- Hand lever of a small screw press, slid to either side for more leverage.
- Runs in a cross hole 6.2 mm in diameter through a head 11 mm across, countersunk to 7.6 mm at both ends.
- A plastic cap goes on each end, the second after the bar is through the hole. Cap sockets: 8 mm deep, 5.5 mm bore, opening at 5° a side over the first 3 mm. Each cap is 11.7 mm long and stops the bar against the head.
- The screw needs 2.4 N m, from no more than 60 N at the middle of a cap.
- Room: 110 mm over the caps.
- Caps must resist a 50 N pull.
- Handled with oily hands, stored in damp sheds. 100,000 a year.

Sixty newtons must make 2.4 N m, so the hand has to be at least 40 mm out. A 71 mm bar puts the caps' mouths 27.5 mm from its middle. It slides 22 mm each way before a cap meets the head, which brings the middle of the other cap to 55 mm and the push down to 44 N.

At 6 mm diameter it has 0.2 mm of play in the hole. Sixty newtons over the 50 mm outside the head gives about 140 MPa. It is cut from 23MnB4 wire, toughened and nickel plated in the barrel.

The ends are reduced to 5.6 mm over 6 mm and knurled to hold the caps. The knurl rises to about 5.9 mm and still passes the hole; rolled on the full 6 mm it would reach 6.3 and jam. A 0.5 mm chamfer leads each end into its cap.

The model, in CadQuery:

```python
"""Bar."""

import cadquery as cq

BAR_D, BAR_L, BAR_CHAMFER = 6, 71, 0.5
BAR_END_D, BAR_END_L, BAR_STEP_L = 5.6, 6, 0.5  # the ends are reduced, so that their knurl, 5.9 over its crests, passes the cross hole


def bar_profile():
    """The bar's outline as (r, z), from one end of its axis to the other."""
    step = BAR_L / 2 - BAR_END_L
    half = [(BAR_D / 2, step - BAR_STEP_L), (BAR_END_D / 2, step), (BAR_END_D / 2, BAR_L / 2 - BAR_CHAMFER),
            (BAR_END_D / 2 - BAR_CHAMFER, BAR_L / 2), (0, BAR_L / 2)]
    return [(r, -z) for r, z in half[::-1]] + half


result = cq.Workplane("XZ").polyline(bar_profile()).close().revolve(360, (0, 0, 0), (0, 1, 0))
```
